The magnets of a small servo rotor sit on a core, built from four equal pieces in line that fill 63 mm. That makes 120,000 pieces a year.

- Shaft: 16.97 across, with a key 5 wide whose top is 10.5 from the axis. The key is 50 long, centred in the 63.
- Magnets: two rows of eight, each 31.5 long and 9.8 wide, bonded, with a hollow back of radius 14.03. The second row must stand 7.5° round from the first, to calm the cogging.

The core carries the magnets' flux, which is steady in it. Peak torque is 7.1 N m, top speed 4500 rpm, temperature up to about 120 °C. The magnets should find their places without a fixture for the angle, and all four pieces must be the same.

Steady flux needs no thin sheets, so a solid core will do. Pressed and sintered iron powder gives ribs and keyway straight from the tool; only the 17 mm bore is ground. At 15.75 long, a quarter of the stack, the powder packs more evenly than in a 31.5 piece.

The outside is 28, which leaves 0.03 for glue under each magnet. Eight ribs, 0.8 wide and 0.5 high, stand between the magnets with about 0.1 of room on each side. They set the pitch.

The keyway lies 3.75° off a pole. Two cores go on one way and two turned over, so the rows stand 7.5° apart with a single part.

The keyway reaches 10.8 from the axis, 0.3 above the key, and leaves 3.2 of wall. An end core has only 6.75 mm of straight key. At a quarter of peak torque that is 187 N on 13.5 mm², or 14 MPa.

CAD program (build123d, mm):

```python
"""Rotor core."""

from build123d import *

STACK = 63
POLES = 8
SKEW = 7.5
SEAT_D = 17
CORE_OD = 28
CORE_L = STACK / 4
RIB_W = 0.8
RIB_H = 0.5
KEY_W = 5
KEYWAY_RISE = 2.3


def core_section(bore):
    """The keyway lies along y, half the skew off a pole: a core that is turned over carries the second row."""
    with BuildSketch() as sketch:
        Circle(CORE_OD / 2)
        with PolarLocations(CORE_OD / 2, POLES, 90 + SKEW / 2 + 180 / POLES):
            RectangleRounded(2 * RIB_H, RIB_W, 0.3)
        Circle(bore / 2, mode=Mode.SUBTRACT)
        RectangleRounded(KEY_W + 0.04, SEAT_D / 2 + KEYWAY_RISE, 0.2, align=(Align.CENTER, Align.MIN), mode=Mode.SUBTRACT)
    return sketch.sketch


with BuildPart() as core:
    extrude(core_section(SEAT_D), CORE_L, dir=(0, 0, 1))

result = core.part
```
